Two side walls, 5,000 a year, close the cabinet of a benchtop chiller that is 284 mm wide, and each joins the inside of a 1.2 mm rear panel to make a wrapper that slides on from behind. Taking the rear panel's outer face, the centreline and the bench as datums, M4 screws from below go into the base at 80 and 370 mm forward, 130 mm out, where the base's underside is 15 mm up, and the front frame offers a 1.5 mm upright flange, its outer face 137.5 mm out, running forward from 421.5 mm and upward from 16.5 mm. The deck's skirt ends 485 mm up, the rear frame reaches 119 mm out, the base 140.5 mm, and a front cover with its inside 142.5 mm out overlaps the wall from 421 mm forward; the wall bears no load but a hand's push.

One pattern can serve both sides if it is the same when turned over, so I make the wall symmetrical about its mid-height and separate from the rear panel. It is 1.2 mm DC01, cut by laser, bent, and powder coated after welding.

Flanges 22 mm wide run along top, bottom and rear. They stiffen the sheet, and the rear one takes the spot welds, ending 1 mm short of the rear frame. Top and bottom flanges both have 5.2 mm holes at 80 and 370 mm; whichever pair is below takes the screws.

The front edge has no screws. A tongue at each front corner has a sloped tip and slides in 0.5 mm behind the front frame's flange, overlapping it by 9.5 mm. Only the upper tongue meets the flange; the lower one is there for the other side. The plain strip beyond the flanges ends at 431 mm, 10 mm under the front cover.

CAD program (build123d, mm):

```python
"""Side panel."""

from build123d import *

WIDTH = 284
DECK_Z = 500
SKIRT = 15
FOOT_H = 15
SKIN_T, SHEET_T, FLANGE = 1.2, 1.5, 22
SKIN_Z, SIDE_END = (FOOT_H - SKIN_T, DECK_Z - SKIRT - 0.5), 431
FRAME_W = 275
SIDE_SCREWS = [(x, y) for x in (80, 370) for y in (-130, 130)]
M4_WIDE = 5.2
PANEL_X = 421
CUT = Mode.SUBTRACT


def level(z):
    return Plane.XY.offset(z)


def block(xs, ys, zs, mode=Mode.ADD):
    with Locations(tuple(sum(span) / 2 for span in (xs, ys, zs))):
        Box(*(abs(b - a) for a, b in (xs, ys, zs)), mode=mode)


def rods(plane, d, spots, length, taper=0, mode=Mode.ADD):
    with BuildSketch(plane) as sketch, Locations(*spots):
        Circle(d / 2)
    extrude(sketch.sketch, length, taper=taper, mode=mode)


def holes(plane, d, spots, reach=2):
    rods(plane.offset(-reach), d, spots, 2 * reach, mode=CUT)


def prism(plane, corners, half, mode=Mode.ADD):
    with BuildSketch(plane) as sketch:
        Polygon(*corners, align=None)
    extrude(sketch.sketch, half, both=True, mode=mode)


def folded(plane, corners, t, start, end):
    """Sheet bent round outside corners that run anticlockwise; the inside radius is one thickness."""
    with BuildSketch(plane.offset(start)) as section:
        with BuildLine():
            FilletPolyline(*corners, radius=2 * t)
            offset(amount=t, side=Side.LEFT)
        make_face()
    extrude(section.sketch, end - start, dir=plane.z_dir)


# The sides are spot welded to the rear panel, not bent from one blank with it
y, (low, high), relief = -WIDTH / 2, SKIN_Z, 2 * SKIN_T + 0.5
hook = SHEET_T + 0.5 - FRAME_W / 2  # a tongue slides behind the front frame's flange
tongue = [(PANEL_X - 1, hook), (SIDE_END - 5, hook), (SIDE_END, hook + 3), (SIDE_END, y + FLANGE), (PANEL_X - 1, y + FLANGE)]
with BuildPart() as part:
    folded(Plane.YZ, [(y + FLANGE, high), (y, high), (y, low), (y + FLANGE, low)], SKIN_T, SKIN_T + relief, PANEL_X - 0.5)
    folded(Plane.XY, [(SKIN_T, y + FLANGE), (SKIN_T, y), (SIDE_END, y)], SKIN_T, low + relief, high - relief)
    block((PANEL_X + 1, SIDE_END), (y, y + SKIN_T), SKIN_Z)
    for z in (low + SKIN_T / 2, high - SKIN_T / 2):  # one piece serves both sides
        prism(level(z), tongue, SKIN_T / 2)
        holes(level(z), M4_WIDE, SIDE_SCREWS[::2])

result = part.part
```
